A transformer's steel cover lies on a rubber gasket, and the neutral's earth current has to get from the cover to the tank's rim, at worst 3 kA for 2 s; this part is the bridge. It shares one M10 cover bolt, with washers 20 across: from the bolt's axis the edges of cover and rim are both 17 away, the cover is 6 thick, the rim 8, and the gap between them is 6 when bolted, but 8 while the gasket is still free. The steel is left bare where the part touches it, outdoors at -25 to +40 °C and up to 85 °C when loaded, and 500 a year are wanted.

The link must reach from the top of the cover to the underside of the rim and carry a short, heavy current. A U of copper strip does both under a bolt that is there anyway. It is laser cut, folded over a mandrel because the U is narrow, and tinned, as it lies on bare steel outdoors.

The strip is 24 x 1.5, or 36 mm². At 3 kA that is 83 A/mm², which heats copper by about 100 K in 2 s. Both legs have an 11 mm hole for the bolt and run 12 past its axis, so a 20 mm washer presses wholly on copper.

The legs are 20 apart inside: 6 + 6 + 8. While the gasket is free the stack is 22, and the thin legs give by those 2 mm until the bolt closes them. Inside, the U's back is 18.5 from the bolt's axis, 1.5 clear of both steel edges.

The model, in FreeCAD:

```python
"""Cover link. Bonds the cover to the tank across the gasket, under one cover bolt; its origin is on the bolt, midway between the legs."""

import math
import FreeCAD as App
import Part
from FreeCAD import Vector

CLEAR = {3: 3.4, 4: 4.5, 6: 6.6, 8: 9, 10: 11, 12: 13.5, 16: 18}
RIM_T = 8
COVER_T = 6
GASKET_GAP = 6
RIM_GRIP = COVER_T + GASKET_GAP + RIM_T
LINK_W = 24
LINK_T = 1.5
LINK_BACK = 20
LINK_LEG = 32
LEFT = Vector(-1, 0, 0)
FRONT = Vector(0, -1, 0)
UP = Vector(0, 0, 1)


def folded_channel(height, width, t):
    """Section of a brake-folded channel: the web's back on the y axis, flanges toward +x."""
    h = height / 2
    r = 2 * t  # outside bend radius; the inside one is t
    c = h - r  # bend centres at (r, -c) and (r, c)
    k = math.sqrt(0.5)

    def line(x1, y1, x2, y2):
        return Part.LineSegment(Vector(x1, y1, 0), Vector(x2, y2, 0)).toShape()

    def bend(radius, side):
        return Part.Arc(
            Vector(r, side * (c + radius), 0),
            Vector(r - radius * k, side * (c + radius * k), 0),
            Vector(r - radius, side * c, 0),
        ).toShape()

    edges = [
        line(width, -h, r, -h),
        bend(r, -1),
        line(0, -c, 0, c),
        bend(r, 1),
        line(r, h, width, h),
        line(width, h, width, h - t),
        line(width, h - t, r, h - t),
        bend(t, 1),
        line(t, c, t, -c),
        bend(t, -1),
        line(r, -h + t, width, -h + t),
        line(width, -h + t, width, -h),
    ]
    return Part.Face(Part.Wire(edges))


section = folded_channel(RIM_GRIP + 2 * LINK_T, LINK_LEG, LINK_T)
section.Placement = App.Placement(
    Vector(LINK_W / 2, LINK_BACK, 0), App.Rotation(FRONT, UP, LEFT, "ZXY")
)
part = section.extrude(LEFT * LINK_W)
hole = Part.makeCylinder(CLEAR[10] / 2, 2 * RIM_GRIP, Vector(0, 0, -RIM_GRIP))

result = part.cut(hole)
Part.show(result)
```
